We need the moving piece of a robot's waist stop. A dog on the turning frame comes round, pushes this piece sideways, and after 75 mm either way it must hit the end of a steel crush tube.

Measure from the floor and middle of its T-slot, which is cut in cast iron. The slot is 68 wide up to 16 high and 48 wide above that. The tubes are 45 in diameter, with their axes 47 above the floor and their near ends 115 from the middle on each side. The dog's underside passes 84 above the floor, and the ceiling over the piece is at 112. The dog is 46 wide across the slot.

A tube folds at 180 kN, and all of that goes through the piece. It may sit unmoved for months in dust and oil, then must slide freely. 150 a year.

The push arrives above 84 mm and leaves at 47, so the piece needs a tall horn on a broad body, and a foot that cannot tip out of the slot.

I mill it from quenched and tempered 42CrMo4 flat bar. The body is 80 long, which leaves the 75 mm of travel to each tube, and 72 high, so it covers the tube's whole end at 69.5. The horn is 32 long and 109 high: 23 mm of contact with the dog, up to its rounded top edges, and 3 below the ceiling.

With the push at 95.5 mm, bending is worst inside the root fillets, 78 mm up, where the horn is 34.4 long: 180,000 x 17.5 / (47.4 x 34.4² / 6) = 337 MPa, which this steel bears. The fillets have a radius of 11 because the root is the most stressed place.

The foot is 66.8 wide and 15.4 high, the neck 47.4 wide. That leaves 0.6 to 1.2 mm of play, so dirt does not jam it.

CAD program (CadQuery, mm):

```python
"""Stop slider: x runs along the slot from its middle, y up from its floor, and z across it."""

import cadquery as cq

BOTH = (-1, 1)

SLIDER_L = 80
SLIDER_PLAY = 0.6
SLIDER_SHOULDER = 72
HORN_L = 32
HORN_TOP = 109
TRACK_NECK = 48
TRACK_W = 68
TRACK_H = 16
SLIDER_OUTLINE = [
    (-SLIDER_L / 2, 0),
    (SLIDER_L / 2, 0),
    (SLIDER_L / 2, SLIDER_SHOULDER),
    (HORN_L / 2, SLIDER_SHOULDER),
    (HORN_L / 2, HORN_TOP),
    (-HORN_L / 2, HORN_TOP),
    (-HORN_L / 2, SLIDER_SHOULDER),
    (-SLIDER_L / 2, SLIDER_SHOULDER),
]
SLIDER_HALF, SLIDER_NECK_HALF, SLIDER_FOOT_TOP = (TRACK_W - 2 * SLIDER_PLAY) / 2, (TRACK_NECK - SLIDER_PLAY) / 2, TRACK_H - SLIDER_PLAY

# Outer corners are rounded by 2, the hollows at the root of the horn by 11
slider = (
    cq.Workplane("XY")
    .polyline(SLIDER_OUTLINE)
    .close()
    .extrude(SLIDER_HALF, both=True)
    .edges("|Z and (<X or >X or >Y)")
    .fillet(2)
    .edges("|Z")
    .edges(cq.selectors.BoxSelector((-HORN_L / 2 - 1, SLIDER_SHOULDER - 1, -1), (HORN_L / 2 + 1, SLIDER_SHOULDER + 1, 1)))
    .fillet(11)
)

# Above the foot, only the neck is left
sides = (
    cq.Workplane("XY")
    .pushPoints([(0, SLIDER_FOOT_TOP, s * SLIDER_HALF) for s in BOTH])
    .box(SLIDER_L, HORN_TOP, 2 * (SLIDER_HALF - SLIDER_NECK_HALF), centered=(True, False, True))
)

result = slider.cut(sides)
```
